- Carries 200 A from a test terminal up to one jaw of an electricity meter's socket, inside a rainproof cabinet.
- Datum: the socket's centre, seen from the front; depths from the cabinet's back.
- Lower end: M8 bolt, 105 mm left and 168 mm down, on a terminal whose face is at depth 138.
- Upper end: M6 carriage bolt from behind, 53 mm left and 36.5 mm up, clamping against a copper post that begins at depth 142.
- The socket's left leg fills 72 to 117 mm left, from 16 mm down to 16 mm up.
- An insulating clamp bears on the link's back 48 mm down and holds it in a fault.
- Other phases run beside it, so its length needs insulation.
- 6,000 a year.

The post begins 4 mm in front of the terminal's face, so a 4 mm link can be flat: one blank, no bends. It is copper ETP, pierced and blanked in one die, tinned, then epoxy coated with the bolted ends left bare.

A section of 20 x 4 mm carries 200 A at 2.5 A/mm². Over 227 mm between the bolts it loses about 2 W.

A straight run up from the terminal would hit the socket's leg. So the link rises to 110 mm below the centre, slants 52 mm inward by 60 mm below, and then goes straight up behind the socket. It is past the leg's inner side before it reaches the leg's height, and its upper run crosses the clamp squarely.

The lower hole is 9 mm, for M8 with some play. The upper one is a 6.5 mm square that holds the carriage bolt's neck, so the nut can be tightened from the front alone.

The model, in CadQuery:

```python
"""Line link A."""

import math
import cadquery as cq

BLOCK_DZ, BLOCK_PITCH, POLE = -226, 84, 21
SECTION_D = 134
SECTION_T = 4
TERMINAL_Y = 58
STRAP_D, STRAP_W, STRAP_T, STRAP_R, STRAP_END = SECTION_D + SECTION_T, 20, 4, 5, 10
M8_CLEAR = 9
JAW_DX = -36.5
JAW_DZ = 36.5
JAW_FOOT = 16.5
LINK_SLANT_DZ = (-110, -60)
UPPER_DZ = BLOCK_DZ + TERMINAL_Y

pole_x, jaw_x = -BLOCK_PITCH - POLE, JAW_DX - JAW_FOOT

# A link seen from the front: up from its pole, aslant, and up to its jaw.
edge = [(pole_x, UPPER_DZ - STRAP_END), (pole_x, LINK_SLANT_DZ[0]), (jaw_x, LINK_SLANT_DZ[1]), (jaw_x, JAW_DZ + STRAP_END)]
shift = STRAP_W / 2 * math.tan(math.atan2(pole_x - jaw_x, LINK_SLANT_DZ[1] - LINK_SLANT_DZ[0]) / 2)
right = [(x + STRAP_W / 2, y + shift * (0 < k < 3)) for k, (x, y) in enumerate(edge)]
left = [(x - STRAP_W / 2, y - shift * (0 < k < 3)) for k, (x, y) in enumerate(edge)]


def corner(point):
    """The upright edge at a corner of the outline."""
    return cq.selectors.NearestToPointSelector((*point, STRAP_D + STRAP_T / 2))


# Flat: it passes behind the socket base to the post of the upper jaw.
link = (
    cq.Workplane("XY", origin=(0, 0, STRAP_D))
    .polyline(right + left[::-1])
    .close()
    .extrude(STRAP_T)
    .edges(corner(right[1]) + corner(left[2]))
    .fillet(STRAP_R)
    .edges(corner(left[1]) + corner(right[2]))
    .fillet(STRAP_R + STRAP_W)
)

pole_hole = (
    cq.Workplane("XY", origin=(pole_x, UPPER_DZ, STRAP_D))
    .circle(M8_CLEAR / 2)
    .extrude(STRAP_T)
)

# For the neck of a carriage bolt.
square_hole = (
    cq.Workplane("XY", origin=(jaw_x, JAW_DZ, STRAP_D))
    .rect(6 + 0.5, 6 + 0.5)
    .extrude(STRAP_T)
    .edges("|Z")
    .fillet(0.5)
)

result = link.cut(pole_hole).cut(square_hole)
```
